Four hangers carry a mower deck, each between a pair of upright ears welded on the deck's top. This is the ear on the outer side, against which the pivot is bolted tight.

- Pivot axis: 22 mm above the deck, level, square to the ear.
- An M10 bolt passes through. Its head bears on the ear's outer face.
- On the inner face the bolt clamps a bush 14 mm in diameter, on which the hanger swings.
- The two ears stand 12.5 mm apart, with the hanger midway. The bush's other end lies in a 14.4 mm hole in the inner ear, with 0.2 mm of play all round.
- Deck weight: 1,260 N. On a twisted frame two hangers may carry it all, and shocks treble that: 1,900 N upward at this pivot.
- Rain, grass and vibration. We build 1,200 a year.

For a pull square to the deck, a flat ear with a broad foot is enough. I cut it by laser from 6.35 mm S235 and weld it on.

The foot is 44 mm wide, for a long weld. The sides taper to 30 mm at a height of 38 mm, with the top corners rounded to 13 mm.

The hole is 10.3 mm, close on the M10 bolt, since this ear fixes the pivot's place. It is too small for the 14 mm bush, whose end therefore clamps firmly against the face.

Let this ear take the whole 1,900 N. The bolt then presses with 30 MPa on the hole, and the 25.6 mm of width left beside it sees 12 MPa from the straight pull. But the hanger pulls 9.4 mm to the side of the ear's middle plane, and the inner ear helps only once the bush's play is used up. This bends the ear with 18 N m and adds 104 MPa beside the hole: 116 MPa in all, half of the 235 MPa at which S235 yields. Above the hole 10.8 mm remains. The thickness is thus set by bending, and 6.35 mm is enough.

The part in OpenSCAD (millimetres):

```openscad
// Deck lug.

$fn = 192;

T6 = 6.35;
LUG_Z = 22;

eye = 10.3;

foot = 22;           // half width at the deck
head = 15;           // half width at the top, before rounding
top = LUG_Z + 16;
corner = 13;
eps = 0.1;

// The top corners' arcs touch both the top and the sloping sides.
half = (90 + atan((foot - head) / top)) / 2;
corner_y = head - corner / tan(half);

module outline() {
    hull() {
        polygon([[-foot, 0], [foot, 0], [0, LUG_Z]]);
        for (side = [-1, 1])
            translate([side * corner_y, top - corner])
                circle(r = corner);
    }
}

module lug() {
    rotate([90, 0, 90])
        difference() {
            linear_extrude(height = T6, center = true)
                outline();
            translate([0, LUG_Z, 0])
                cylinder(d = eye, h = T6 + 2 * eps, center = true);
        }
}

lug();
```
